This is a side wall for the arc chute of a 690 V, 100 kA circuit breaker. Two walls hold a stack of steel plates that split the arc, and hot gas leaves upward. Two for each of three poles makes 12,000 a year.

Datum: the front face of the first splitter, at its lower edge.
- There are 14 splitters, 2 mm thick and 68 high, at 7 mm pitch toward the rear. Each has two tabs a side, 10 mm high, centred 16 and 52 mm up. The tabs stand out 3 mm.
- A steel vent plate, 2 mm thick, has its underside 72 mm up. Its tabs are 16 mm wide, centred 14.5 and 78.5 mm back, and also stand out 3 mm.
- The cap takes 2.9 mm screws from the side, 83 mm up, at the same two distances back. Its plate closes the chute 90 mm up.

The case leaves 7.5 mm ahead of the datum, 100.5 mm behind it, and 5.4 mm outward from the splitters' sides. Neighbouring splitters must stay insulated from each other, with about 25 V of arc between them.

The wall stands beside the arc and separates live steel plates, so it is GPO-3, a glass-polyester laminate that resists flame and tracking. It is routed. A laser would char the slot edges, and carbon there could bridge the splitters.

The sheet is 3 mm thick, so the tabs end flush with its outside. It measures 104 x 91 mm: 5.5 mm beyond the end splitters, 2 mm below their lower edges, and 1 mm short of the cap's plate.

Twenty-eight slots take the splitters and two more the vent plate. All are 2.2 mm wide for 2 mm steel. A cutter leaves round ends, so the splitter slots are 11.6 mm long for 10 mm tabs, and the square corners go in without filing. Between neighbouring slots 4.8 mm of laminate remains.

Two 3.2 mm holes pass the cap's screws. The slots are symmetrical through the thickness, so the same piece serves left and right.

The part in FreeCAD (millimetres):

```python
"""Chute cheek. Routed, so that no charred edge bridges the splitters; the slots' round ends run on past the tabs.
The datum, the first splitter's front face at its lower edge, lies at y = 165.5, z = 256; y runs to the rear and z up."""

import FreeCAD as App
import Part
from FreeCAD import Vector

CASE_Z = (58, 346)
CHUTE_Y = (160, 264)
CHEEK_SCREW_Y = (180, 244)
SPLITTERS, SPLITTER_PITCH, SPLITTER_T, SPLITTER_TABS, MESH_Z = 14, 7, 2, (272, 308), 328
SPLITTER_Y = [165.5 + k * SPLITTER_PITCH for k in range(SPLITTERS)]
X = Vector(1, 0, 0)


def slot(a, b, width, length):
    """A round-ended slot between two centres in (y, z), extruded along x."""
    a, b = Vector(0, *a), Vector(0, *b)
    along = (b - a).normalize() * (width / 2)
    side = X.cross(along)
    wire = Part.Wire([
        Part.LineSegment(a - side, b - side).toShape(),
        Part.Arc(b - side, b + along, b + side).toShape(),
        Part.LineSegment(b + side, a + side).toShape(),
        Part.Arc(a + side, a - along, a - side).toShape(),
    ])
    return Part.Face(wire).extrude(X * length)


width = SPLITTER_T + 0.2
plate = Part.makeBox(3, CHUTE_Y[1] - CHUTE_Y[0], 345 - 254, Vector(0, CHUTE_Y[0], 254))
plate = plate.makeFillet(2, [e for e in plate.Edges if e.BoundBox.XLength > 1])

slots = [slot((y + SPLITTER_T / 2, z - 4.7), (y + SPLITTER_T / 2, z + 4.7), width, 3) for y in SPLITTER_Y for z in SPLITTER_TABS]
slots += [slot((y - 7.7, MESH_Z + SPLITTER_T / 2), (y + 7.7, MESH_Z + SPLITTER_T / 2), width, 3) for y in CHEEK_SCREW_Y]
holes = [Part.makeCylinder(3.2 / 2, 3, Vector(0, y, CASE_Z[1] - 7), X) for y in CHEEK_SCREW_Y]

result = plate.cut(holes + slots)
Part.show(result)
```
